A cargo drone's two-bladed folding propeller needs a hub between the motor and the blades. Heights count from the motor's top face.

- The motor offers a 16 mm spigot, 24.5 mm high, and four M6 threads on a 19 mm radius at 30°, 150°, 210° and 330°.
- The blade bolts stand 51 mm from the axis. Blade roots are 14 mm thick with 21 mm radius, and have a 2.5 mm washer on each side.
- A 4 mm plate with a 22 mm bore closes the hub from above. It takes the same four screws.
- Each blade bolt has a 12 mm shoulder, 30 mm long from the plate's top, then 16 mm of M10 thread with a lock nut.
- Blades fold at least 95° either way.
- At 2,400 rpm: 780 N thrust, 52 N m torque and about 6 kN pull per blade. Forward flight adds up to 107 N m of bending, reversing every turn.
- Clockwise and anticlockwise rotors use it.
- 400 a year.

Bending that reverses every turn makes this a fatigue part, so I mill it from solid 7075-T6 without joints.

A central boss of 49 mm diameter runs 44 mm up from the motor. The four screws pass through its whole height and clamp motor, hub and plate as one column. A 16 mm bore, 26 mm deep, centres it on the spigot.

An arm 8 mm thick reaches to both blade bolts, starting 17 mm up. The bolts' threads then end 2 mm above the motor. The boss rises 19 mm above the arm, exactly one root and two washers, so the plate closes a fork and each bolt is held at both ends. A 22 mm pilot locates the plate.

The bolt's shoulder bears on 6.5 mm of the arm's hole. With half of 6 kN there, the pressure is 3,000 / (12 x 6.5) = 38 MPa. Blade roots clear the boss by 5.5 mm and can swing 119°. The shape is symmetrical, so one hub serves both directions.

Where the arm meets the boss, above and below, the reversing bending could start a crack in a sharp corner. A square cutter leaves a radius of about 0.2 mm, which would raise the stress there about threefold. Both corners have a 3 mm radius, which holds the rise to about 1.3 times. It ends 24.5 + 3 = 27.5 mm from the axis. The blade roots start at 51 - 21 = 30 mm, and the washers and nuts further out, so all stay clear.

The part in CadQuery (millimetres):

```python
"""Propeller hub."""

import math
import cadquery as cq

CLEAR = {3: 3.4, 4: 4.5, 5: 5.5, 6: 6.6, 8: 9, 10: 11}
LEAD = 0.5  # lead-in chamfer
SPIGOT_D = 16
BLADE_BOLT_R = 51
HUB_R = 25
HUB_END_R = 18
HUB_RISER = 17
HUB_RISER_D = 49
HUB_T = 8
HUB_ROOT_R = 3  # the bending reverses at every turn: a radius where the arm meets the boss, above and below
HUB_SCREW_R = 19
HUB_BORE_DEPTH = 26
HUB_PILOT_D, HUB_PILOT_H = 22, 3.5  # the plate is located and screwed on a boss, and closes a fork round each blade
BLADE_ROOT_T = 14
BLADE_WASHER_T = 2.5
HUB_BOSS = BLADE_ROOT_T + 2 * BLADE_WASHER_T


def polar(r, angle):
    return (r * math.cos(math.radians(angle)), r * math.sin(math.radians(angle)))


HUB_SCREWS = [polar(HUB_SCREW_R, angle) for angle in (30, 150, 210, 330)]
BLADE_BOLTS = [(BLADE_BOLT_R, 0), (-BLADE_BOLT_R, 0)]


def hub_outline():
    slant = math.degrees(math.acos((HUB_R - HUB_END_R) / BLADE_BOLT_R))
    (x0, y0), (x1, y1) = polar(HUB_R, slant), polar(HUB_END_R, slant)
    s = cq.Workplane("XY").moveTo(x0, -y0)
    for k in (1, -1):
        end = k * (BLADE_BOLT_R + x1)
        s = (
            s.lineTo(end, -k * y1)
            .threePointArc((k * (BLADE_BOLT_R + HUB_END_R), 0), (end, k * y1))
            .lineTo(k * x0, k * y0)
            .threePointArc((0, k * HUB_R), (-k * x0, k * y0))
        )
    return s.close()


top = HUB_RISER + HUB_T

# a disc takes the radii first, as the arm's sides leave only 0.5 mm beside the boss
disc = cq.Workplane("XY", origin=(0, 0, HUB_RISER)).circle(2 * BLADE_BOLT_R).extrude(HUB_T)
body = (
    cq.Workplane("XY")
    .circle(HUB_RISER_D / 2)
    .extrude(top + HUB_BOSS)
    .union(disc)
    .edges(
        cq.selectors.BoxSelector(
            (-HUB_RISER_D, -HUB_RISER_D, HUB_RISER - 1),
            (HUB_RISER_D, HUB_RISER_D, top + 1),
            boundingbox=True,
        )
    )
    .fillet(HUB_ROOT_R)
)

# cuts the arm out of the disc
body = body.intersect(hub_outline().extrude(top + HUB_BOSS))

pilot = (
    cq.Workplane("XY", origin=(0, 0, top + HUB_BOSS))
    .circle(HUB_PILOT_D / 2 - 0.01)
    .extrude(HUB_PILOT_H)
)
body = body.union(pilot).faces(">Z").edges().chamfer(LEAD)

result = (
    body.copyWorkplane(cq.Workplane("XY", origin=(0, 0, top)))
    .pushPoints(BLADE_BOLTS)
    .cskHole(12, 12 + 2 * LEAD, 90, HUB_T)
    .faces("<Z")
    .workplane(origin=(0, 0, 0))
    .cskHole(SPIGOT_D, SPIGOT_D + 2 * LEAD, 90, HUB_BORE_DEPTH)
    .pushPoints(HUB_SCREWS)
    .hole(CLEAR[6])
)
```
